- Closes the tail of a quadcopter's body between two plates 30 apart, and holds the battery plug and the video antenna's socket.
- Datum: craft centre on the floor's top face; x forward, z up, mm.
- The plates' edge runs through (-118, ±20.5), (-88, ±36) and (-48.5, ±36), where the next walls begin.
- Posts, 6 diameter, at (-112, ±18). Floor holes, 3.2 diameter, at (-51, ±28.5).
- XT60 plug at x -111: flange 24.6 across, 8.2 long and 2.4 thick, its top against the roof plate; body 15.6 across. It is plugged in at every flight.
- SMA socket at x -123.5, z 27, leaning back 20°: thread 6.35, hexagon 8 across flats below. It carries a 170 long antenna. Two antenna leads leave beneath it.
- Strong sun, dry.
- 12,000 a year.

Sun and a shape full of pockets point to moulded ASA. The wall is 2.4 mm thick at its top edge and thins downward with 0.6° of draft, so the mould parts at that edge.

Nothing is screwed. Two sleeves slide over the posts, and at the front ends two 2.8 mm pegs drop into the floor's holes; without them the long flanks could spread. The plug's flange lies in a tub with a 1.6 mm floor, which takes the push of plugging in, while the roof plate closes it from above.

Behind the tail a shelf, 2.5 mm thick and leaning 20°, carries the socket. A slot below it lets the antenna leads out, and its sides stop the hexagon from turning while the nut is tightened. The hexagon's front corner reaches z 26.2, so a slot that ended level with the tub's underside, at z 26, would keep the socket from lying flat against the shelf's underside. The slot therefore runs up to z 26.5, which clears the corner by 0.3 mm. The socket's hole is eased straight down, so a pin in the line of draw can form it. Each flank has a panel sunk 0.9 mm at its top and 0.6 mm at its foot, which costs a side core per side.

The model, in CadQuery:

```python
"""Tail wall."""

import math
import cadquery as cq

LOWER_T = 3
CLEAR = 30
Z_LOWER = 130
Z_FLOOR = Z_LOWER + LOWER_T
GAP = 0.2  # between a moulding and its neighbour
HALF_W, TAIL_X, SHOULDER_X = 36, -118, 47.5
FLANK = [(TAIL_X, 20.5, 5), (-88, HALF_W, 1), (0, HALF_W, 0)]
REAR_POST = (-112, 18)
REAR_POSTS = [(REAR_POST[0], -REAR_POST[1]), REAR_POST]
WALL, WALL_DRAFT, DRAFT = 2.4, 0.6, 1.5  # the wall at its thick edge; draft on deep and on shallow faces
SLEEVE_D = 9.6
SLEEVE_BORE = 6.3
WEB = 1.5
SEAM_X = SHOULDER_X + 1
PANEL_DEPTH = 0.9
PANEL_BEVEL = 42
BORDER = 2
TAIL_PANEL = (2.5, 36, 3.5)
PEG_X, PEG_Y, PEG_D, PEG_H, PEG_POST = 51, 28.5, 2.8, 2.4, 3.8
XT60_X = -111
XT60 = (8.2, 15.6, 16)
XT60_FLANGE = (24.6, 2.4)
SMA_AT, SMA_LEAN, SMA_D, SMA_FLATS, SHELF_T = (-123.5, 160), 20, 6.35, 8, 2.5  # SMA bulkhead socket, 1/4-36
SHELF, TUB_FLOOR = (13, 12, 6), 1.6  # the socket's shelf with its two gussets, and the floor under the plug's flange
WAY_TOP = 26.5  # clears the front corner of the socket's hexagon, at 26.2


def rounded(corners):
    """An outline through (x, y, radius) corners."""
    plate = cq.Workplane("XY").polyline([c[:2] for c in corners]).close().extrude(-1)
    for x, y, radius in corners:
        if radius:
            plate = plate.edges(cq.selectors.NearestToPointSelector((x, y, -0.5))).fillet(radius)
    return plate.faces(">Z").val().outerWire()


def oblong(x0, x1, y0, y1):
    return rounded([(x0, y0, 0), (x1, y0, 0), (x1, y1, 0), (x0, y1, 0)])


def both_sides(half):
    return half + [(x, -y, r) for x, y, r in reversed(half)]


def drafted(outline, z0, z1, draft=DRAFT):
    """A prism with that outline at z0, which narrows toward z1."""
    prism = cq.Workplane("XY").add(outline).toPending().extrude(abs(z1 - z0), taper=draft)
    if z1 < z0:
        prism = prism.mirror("XY")
    return prism.translate((0, 0, z0))


def blended(outline, radius):
    """The outline with its inside corners rounded."""
    return outline.offset2D(radius)[0].offset2D(-radius)[0]


def sleeve_bore(z0):
    """Slides over a standoff: narrowest half way up, with a lead-in below."""
    r, waist = SLEEVE_BORE / 2, (z0 + CLEAR) / 2
    mouth = r + (waist - z0) * math.tan(math.radians(WALL_DRAFT))
    return (
        cq.Workplane("XZ")
        .polyline([(0, z0), (mouth + 0.3, z0), (mouth, z0 + 0.4), (r, waist), (mouth, CLEAR), (0, CLEAR)])
        .close()
        .revolve(360, (0, 0, 0), (0, 1, 0))
    )


lean = math.radians(SMA_LEAN)
shelf = cq.Plane(
    origin=(SMA_AT[0], 0, SMA_AT[1] - Z_FLOOR),
    xDir=(math.cos(lean), 0, math.sin(lean)),
    normal=(-math.sin(lean), 0, math.cos(lean)),
)
tub, jaw = XT60_FLANGE[1] + TUB_FLOOR, SMA_FLATS / 2 + 0.45
rear, front, half, ear = XT60_X - XT60[0] / 2 - GAP, XT60_X + XT60[0] / 2 + GAP, XT60[1] / 2 + GAP, XT60_FLANGE[0] / 2 + GAP
tub_plan = rounded(both_sides([(rear - 1, REAR_POST[1] + 1, 0), (REAR_POST[0] + 4, REAR_POST[1] + 1, 0), (front + WEB, XT60_FLANGE[0] / 2 + 1, 2)]))

# the strip that runs inside the plates' edge, up to the seam
edge = rounded(both_sides(FLANK))
pegs = [(-PEG_X, PEG_Y), (-PEG_X, -PEG_Y)]
web_x, web_y = -SEAM_X - GAP - WEB / 2, (PEG_Y + HALF_W - 1) / 2
plan = (
    cq.Workplane("XY")
    .add([edge, edge.offset2D(-WALL)[0]])
    .toPending()
    .extrude(-1)
    .cut(
        cq.Workplane("XY", origin=(-SEAM_X - GAP, 0, 0))
        .box(2 * SEAM_X, 4 * HALF_W, 4, centered=(False, True, True))
    )
    .union(cq.Workplane("XY").pushPoints(REAR_POSTS).circle(SLEEVE_D / 2).extrude(-1))
    # the ends turn inward to a post for each peg
    .union(cq.Workplane("XY").pushPoints(pegs).circle(PEG_POST / 2).extrude(-1))
    .union(
        cq.Workplane("XY")
        .pushPoints([(web_x, web_y), (web_x, -web_y)])
        .rect(WEB, HALF_W - 1 - PEG_Y)
        .extrude(-1)
    )
)
plan_outline = plan.faces(">Z").val().outerWire()

bracket = drafted(
    oblong(TAIL_X - SHELF[0], TAIL_X + 1, -SHELF[1] / 2, SHELF[1] / 2), CLEAR, CLEAR / 2, WALL_DRAFT
).intersect(cq.Workplane(shelf).rect(100, 100).extrude(-SHELF[2]))

# for the two antenna leads; its sides keep the socket's hexagon from turning
way = drafted(
    oblong(TAIL_X - 2 * SHELF[0], TAIL_X + WALL + 1, -jaw, jaw), 0, WAY_TOP, WALL_DRAFT
).intersect(cq.Workplane(shelf).workplane(offset=-SHELF_T).rect(100, 100).extrude(-60))

wall = (
    drafted(blended(plan_outline, 0.7), CLEAR, 0, WALL_DRAFT)
    .union(bracket)
    .union(drafted(tub_plan, CLEAR, CLEAR - tub))  # the plug's flange is caught between this tub and the top plate
    .cut(drafted(oblong(rear, front, -ear, ear), CLEAR, CLEAR - XT60_FLANGE[1], WALL_DRAFT))
    .cut(drafted(oblong(rear, front, -half, half), CLEAR, CLEAR - tub, WALL_DRAFT))
    .cut(way)
    .cut(cq.Workplane(shelf).circle(SMA_D / 2 + GAP / 2).extrude(-2 * SHELF_T))
    # the hole is eased straight down, so that a pin in the line of draw forms it
    .cut(
        cq.Workplane("XY", origin=shelf.origin.toTuple())
        .circle(SMA_D / 2 + GAP)
        .extrude(2 * SHELF_T, both=True)
    )
)
for x, y in REAR_POSTS:
    wall = wall.cut(sleeve_bore(0).translate((x, y, 0)))
for x, y in pegs:
    peg = cq.Solid.makeCone(PEG_D / 2 - 0.25, PEG_D / 2, PEG_H, cq.Vector(x, y, -PEG_H), cq.Vector(0, 0, 1))
    wall = wall.union(cq.Workplane(obj=peg))

# a panel sunk in each flank, with a bevelled frame
start, end, low = TAIL_PANEL
high = CLEAR - BORDER
panel = (
    cq.Workplane("XZ", origin=(FLANK[1][0] + (start + end) / 2, HALF_W, (low + high) / 2))
    .rect(end - start, high - low)
    .extrude(PANEL_DEPTH, taper=PANEL_BEVEL)
)
wall = wall.cut(panel).cut(panel.mirror("XZ"))

result = wall
```
